Behind a robot's shoulder a cable harness leaves the turret and can be knocked from the side. Design a shield for it.

- It mounts on the rear face of a flat steel plate with two M5 nuts, one 60 mm above the other. Take the lower nut as the datum.
- The plate's edge is 28 mm outboard of the nuts and its lower edge 82 mm below the datum, with a corner radius of 26 mm between them; the shield must not pass them.
- A screw head 8.5 mm across and 5 mm high stands on the plate, 35 mm below the datum and 8 mm outboard. It has to stay reachable.
- Where it leaves the turret, the harness and its clamp stand up to 37 mm off the plate, inboard of the nuts. Above this clamp the arm's branch turns away from the plate to its next clamp, 127 mm off.
- Shield the full 37 mm from 60 mm below the datum to 40 mm above.
- Knocks by hand or tool; coolant mist. 120 a year.

An angle does this: one leg lies on the plate, the other stands out beside the harness. It is 3 mm S235, laser-cut, bent once and painted.

The standing leg reaches 45 mm from the plate, 8 mm past the harness clamp. It sits 24 mm outboard of the nuts, 4 mm inside the plate's edge, and still 1 mm inside at its lower end, where the plate's corner is rounded. The guard is 148 mm long, from 68 mm below the datum to 80 mm above. Its upper free corner is cut off at 45°, which still leaves full depth up to 44 mm. The arm's branch runs on beyond the guard: from 45 mm off the plate to its next clamp it stays open to knocks from the side.

The flat leg is 36 mm wide and has two 5.5 mm holes for the M5 screws. An 11 mm hole goes over the screw head, so a key reaches it with the guard on. That hole's edge is only about 5 mm from the bend and would be pulled oval, so it is drilled after bending.

CAD program (build123d, mm):

```python
"""Harness guard. Behind the shoulder cover, beside the harness where it leaves the turret.
Drawn in the turret's frame: the lower nut is at x = -70, z = 420, and the plate's rear face at y = 27. Outboard is -x, off the plate is -y, and up is z."""

import math
from build123d import *

SHEET = 3
COLLAR_Y = 27
SHOULDER_BOSSES = [(-78, 385), (-76, 560), (20, 584), (200, 412)]
METRIC = {3: (0.5, 3.4, 6.5, 5.5, 2.5, 5.5), 4: (0.7, 4.5, 8.5, 7, 3, 7), 5: (0.8, 5.5, 9.5, 8.5, 4, 8), 6: (1, 6.6, 11, 10, 5, 10), 8: (1.25, 9, 14.5, 13, 6, 13),
          10: (1.5, 11, 17.5, 16, 8, 16), 12: (1.75, 13.5, 19.5, 18, 10, 18), 16: (2, 17.5, 26, 24, 14, 24)}
PITCH, CLEAR, COUNTERBORE, HEAD, SOCKET, SPANNER = ({m: row[k] for m, row in METRIC.items()} for k in range(6))
ADD = Mode.ADD
CUT = Mode.SUBTRACT
CENTRE = ((0, 0),)


def spot(axis, h, u=0, v=0):
    """The point at h along an axis; u and v are the other two coordinates, in the order x, y, z."""
    return {"x": (h, u, v), "y": (u, h, v), "z": (u, v, h)}[axis]


def on(way, h, u=0, v=0, spin=0):
    """A place whose z points along way ("x", "-y", ...) and whose x points along u."""
    axis = way[-1]
    return Location(Plane(spot(axis, h, u, v), x_dir=spot(axis, 0, 1), z_dir=spot(axis, -1 if way[0] == "-" else 1))) * Rot(0, 0, spin)


def across(axis, h):
    return {"x": Plane.YZ.offset(h), "y": Plane.XZ.offset(-h), "z": Plane.XY.offset(h)}[axis]


def outline(corners):
    """A sketch through corners (u, v) or (u, v, radius)."""
    points = [c[:2] for c in corners]
    if sum(a[0] * b[1] - b[0] * a[1] for a, b in zip(points, points[1:] + points[:1])) < 0:
        points.reverse()
    with BuildSketch(mode=Mode.PRIVATE) as sketch:
        Polygon(*points, align=None)
        for c in corners:
            if len(c) > 2 and c[2]:
                fillet(sketch.vertices().sort_by_distance((c[0], c[1], 0))[0], c[2])
    return sketch.sketch


def prism(sketch, h0, h1, axis="z", draft=0, mode=ADD):
    """Extrudes a sketch from h0 to h1; with draft it narrows toward h1."""
    plane = across(axis, h0)
    solid = extrude(Sketch([f if f.normal_at().Z > 0 else -f for f in sketch.faces()]), abs(h1 - h0), taper=draft, mode=Mode.PRIVATE)
    if plane.z_dir.dot(Vector(spot(axis, h1 - h0))) < 0:
        solid = solid.mirror(Plane.XY)
    add(plane * solid, mode=mode)


def turned(profile, axis="z", at=CENTRE, mode=ADD):
    """Revolves a closed profile of (diameter, h) or (diameter, h, radius) about each place."""
    half = Plane.XZ * outline([(p[0] / 2, *p[1:]) for p in profile])
    solid = Solid.revolve(half.face(), 360, Axis.Z)
    add([on(axis, 0, u, v) * solid for u, v in at], mode=mode)


def stepped(start, steps, edge, hollow, through):
    """The profile of steps (diameter, end), with a lead-in chamfer on each edge of the metal."""
    way, out = math.copysign(edge, steps[0][1] - start), 2 * edge * (1 if hollow else -1)
    points = [(0, start)]
    for k, (d, end) in enumerate(steps):
        first = edge and (k == 0 or (steps[k - 1][0] - d) / out > 1.5)
        last = edge and (through if k == len(steps) - 1 else (steps[k + 1][0] - d) / out > 1.5)
        points += [(d + out, start), (d, start + way)] if first else [(d, start)]
        points += [(d, end - way), (d + out, end)] if last else [(d, end)]
        start = end
    return points + [(0, start)]


def bore(start, *steps, axis="z", at=CENTRE, edge=0.5, through=False):
    turned(stepped(start, steps, edge, True, through), axis, at, CUT)


def hole(d, h0, h1, axis="z", at=CENTRE):
    bore(h0, (d, h1), axis=axis, at=at, edge=0)


GUARD_X, GUARD_Z, GUARD_LEG, GUARD_CORNER, GUARD_SCREWS = (-94, -58), (352, 500), 45, 36, [(-70, 420), (-70, 480)]

(x0, x1), (z0, z1), t, tip = GUARD_X, GUARD_Z, SHEET, COLLAR_Y - GUARD_LEG
with BuildPart() as part:
    prism(outline([(x1, COLLAR_Y), (x0, COLLAR_Y, 2 * t), (x0, tip), (x0 + t, tip), (x0 + t, COLLAR_Y - t, t), (x1, COLLAR_Y - t)]), z0, z1)
    prism(outline([(tip, z1 - GUARD_CORNER), (tip + GUARD_CORNER, z1), (tip, z1)]), x0, x1, "x", mode=CUT)
    hole(CLEAR[5], COLLAR_Y - t, COLLAR_Y, "y", GUARD_SCREWS)
    hole(COUNTERBORE[6], COLLAR_Y - t, COLLAR_Y, "y", SHOULDER_BOSSES[:1])

result = part.part
```
